Rain must not get between a steel tub and its flat lid. Your part closes that joint.

The tub measures 274 × 430 mm over its walls, with a rim turned out by 16 mm all round. Twelve M4 screws pull the lid down on metal spacers, 8 mm across and 2 mm high, so the closed gap is always 2 mm. From the opening's middle, the spacers stand at x ±146, y ±37 and ±111, and at x ±49.5, y ±224.

The sheet metal is folded and welded, so expect some waviness. The lid comes off for service and goes back on the same seal; nothing should fall out or shift meanwhile. Outdoors, 0 to 35 °C, road spray. 200 a year.

The gap is fixed at 2 mm and the faces are wavy, so the seal has to be soft and thicker than the gap. I take 3 mm closed-cell sponge. The spacers stop it at 2, a squeeze of a third, however hard the screws are tightened.

It is die-cut in one piece, 306 × 462 outside and 274 × 430 inside, so it covers the whole rim and has no joint to leak.

The twelve holes are 7.5 for spacers of 8. The sponge grips them, so they don't fall out when the lid is off. Laid loose on the rim, the sponge itself could shift or come up with the lid, and take the spacers along. So I order it with adhesive over the whole of one face, and that face is stuck to the tub's rim, wiped clean first. The holes are cut through the adhesive too, so the spacers stand on the rim itself and the gap stays 2. The spacers' middles stand 9 from the sponge's inner edge, which leaves 5.25 of unbroken sponge between each hole and the dry side.

CAD program (build123d, mm):

```python
"""Deck gasket. Its underside is self-adhesive, and is stuck to the tub's rim."""

from build123d import *

SIDE_SCREW_X, SIDE_SCREW_PITCH = 146, 74  # along the long sides
END_SCREW_X, END_SCREW_Y = 49.5, 224
HULL_W = 274
HULL_L = 430
HULL_FLANGE = 16  # width of the tub's rim
GASKET_T = 3
LIMITER_D = 8
GASKET_HOLE = LIMITER_D - 0.5  # grips the spacer, so that it stays when the deck is off
BOTH = (1, -1)
SIDE_SCREWS = [(s * SIDE_SCREW_X, (k - 1.5) * SIDE_SCREW_PITCH) for s in BOTH for k in range(4)]
REAR_SCREWS = [(s * END_SCREW_X, END_SCREW_Y) for s in BOTH]
FRONT_SCREWS = [(s * END_SCREW_X, -END_SCREW_Y) for s in BOTH]
DECK_SCREWS = SIDE_SCREWS + REAR_SCREWS + FRONT_SCREWS

with BuildPart() as gasket:
    with BuildSketch():
        RectangleRounded(HULL_W + 2 * HULL_FLANGE, HULL_L + 2 * HULL_FLANGE, 3)
        RectangleRounded(HULL_W, HULL_L, 3, mode=Mode.SUBTRACT)
        with Locations(*DECK_SCREWS):
            Circle(GASKET_HOLE / 2, mode=Mode.SUBTRACT)
    extrude(amount=GASKET_T)

result = gasket.part
```
